Job: to take the drive from a fast motor pinion and pass it on, slowed 30:7, to the next gear of a small gearmotor. Heights are from the thrust face that the gear rests on, which is 2.8 mm across.

- It turns freely on a fixed steel pin of 1.2 mm.
- Driver: brass, 7 teeth, module 0.3, shift +0.45, 5.55 mm away, teeth from −0.35 to 1.35 mm high.
- Driven: acetal, 38 teeth, module 0.25, shift −0.4, 6.0 mm away on the opposite side, teeth from 1.35 to 2.45 mm. This mesh is 38:10.
- Pressure angle 20°.
- Up to a height of 1.3 mm, a fixed boss stands 4.9 mm from the pin's axis. Another gear turns above 2.75 mm.
- Speed about 3,400 rpm; torque at stall about 4.7 mN m. Greased.
- Yearly need: 20,000.

Both tooth sets turn together, so I mould them as one piece: a 30-tooth wheel 1.0 mm thick with a 10-tooth pinion 1.65 mm long on top. No joint has to carry torque.

The loads are light. At stall the pinion's teeth take 4.7 / 1.25 = 3.8 N. That lets me use unfilled PA6, which runs quietly against brass and is unlike its acetal partner, a better pair for wear than two of a kind.

The wheel's tip radius is 4.68 mm, 0.22 mm inside the fixed boss. With 0.05 mm of end play its top is at 1.05 mm, so the driven wheel passes 0.3 mm above it. The pinion ends 0.05 mm under the gear above.

The bore is 1.24 mm, giving 0.04 mm of play, with a 0.3 mm lead-in. Tooth roots are fully round. The gate sits in a dimple 0.2 mm deep, 3 mm from the axis. That is outside the 2.8 mm thrust face, so its scar can't rub.

The part in CadQuery (millimetres):

```python
"""First gear. z = 0 is the wheel's underside, which runs 0.05 above the thrust face; on the scale of GEAR_Z that face is at 15.65."""

import math
import cadquery as cq

LEAD_IN = 0.3  # on bores, seats and shaft ends
STAGES = [(0.3, 7, 30), (0.25, 10, 38), (0.4, 7, 23), (0.4, 7, 23)]
TOOTH_FORMS = [(0.45, 1.3, 0.6), (0.4, 1.35, 0.55), (0.45, 1.3, 0.55), (0.45, 1.3, 0.55)]  # contact ratios of 1.15 or more with the bores' play taken up
PRESSURE_ANGLE = 20
BACKLASH, TIP_CLEARANCE = 0.1, 0.15  # modules; half the backlash comes off each gear
PINION_CLEARANCES = (0.2, 0.25, 0.2, 0.2)  # modules; the wheels' tips keep more room, so that their corners pass the pinions' round roots
GEAR_Z = [(15.7, 16.7, 18.35), (17, 18.1, 20.85), (18.4, 20.6, 24.85)]  # underside, top of the wheel, top of the pinion
GEAR_PIN_D = 1.2
GEAR_BORE = GEAR_PIN_D + 0.04
GATE_R, GATE_DIMPLE = 3, (1.4, 0.2)  # each compound gear's gate is sunk, outside its thrust face


def polar(radius, degrees):
    return radius * math.cos(math.radians(degrees)), radius * math.sin(math.radians(degrees))


def teeth(module, count, shift, addendum, dedendum, z, gap_inward):
    """Involute teeth with full round roots at height z, with a tooth on +x, or with a gap on -x."""
    angle = math.radians(PRESSURE_ANGLE)
    pitch_r = module * count / 2
    base_r = pitch_r * math.cos(angle)
    root_r, tip_r = pitch_r - module * dedendum, pitch_r + module * addendum
    thickness = module * (math.pi / 2 + 2 * shift * math.tan(angle) - BACKLASH / 2)

    def roll(r):
        return math.acos(min(1, base_r / r))

    def half(r):
        return thickness / (2 * pitch_r) + math.tan(angle) - angle - math.tan(roll(r)) + roll(r)

    def floor(r):
        """How deep a round root reaches if it leaves the flanks at r."""
        gap = math.pi / count - half(r)
        return r * (math.cos(gap) - math.sin(gap) * (1 - math.sin(gap + roll(r))) / math.cos(gap + roll(r)))

    form_r = min((root_r + module * k / 200 for k in range(200)), key=lambda r: abs(floor(r) - root_r))
    middle_r = (form_r + tip_r) / 2
    form_half, middle_half, tip_half = [math.degrees(half(r)) for r in (form_r, middle_r, tip_r)]
    step = 360 / count
    start = 180 + step / 2 if gap_inward else 0
    outline = cq.Workplane("XY", origin=(0, 0, z)).moveTo(*polar(form_r, start - form_half))
    for k in range(count):
        middle = k * step + start
        outline = (
            outline
            .threePointArc(polar(middle_r, middle - middle_half), polar(tip_r, middle - tip_half))
            .threePointArc(polar(tip_r, middle), polar(tip_r, middle + tip_half))
            .threePointArc(polar(middle_r, middle + middle_half), polar(form_r, middle + form_half))
            .threePointArc(polar(root_r, middle + step / 2), polar(form_r, middle + step - form_half))
        )
    return outline.close()


def pinion_teeth(stage, z, gap_inward):
    (module, count, _), (shift, own, mate) = STAGES[stage], TOOTH_FORMS[stage]
    return teeth(module, count, shift, own, mate + PINION_CLEARANCES[stage], z, gap_inward)


def wheel_teeth(stage, z, gap_inward):
    (module, _, count), (shift, mate, own) = STAGES[stage], TOOTH_FORMS[stage]
    return teeth(module, count, -shift, own, mate + TIP_CLEARANCE, z, gap_inward)


stage = 0
on_middle_pin = True

under, wheel_top, pinion_top = GEAR_Z[stage]
wheel = wheel_teeth(stage, 0, stage == 2).extrude(wheel_top - under)
pinion = pinion_teeth(stage + 1, wheel_top - under, on_middle_pin).extrude(pinion_top - wheel_top)
lead_in = cq.Workplane("XY").circle(GEAR_BORE / 2 + LEAD_IN).extrude(LEAD_IN, taper=45)
gate = cq.Workplane("XY").center(GATE_R, 0).circle(GATE_DIMPLE[0] / 2).extrude(GATE_DIMPLE[1], taper=15)

result = (
    wheel.union(pinion)
    .faces(">Z").workplane(origin=(0, 0, 0)).hole(GEAR_BORE)
    .cut(lead_in)
    .cut(gate)
)
```
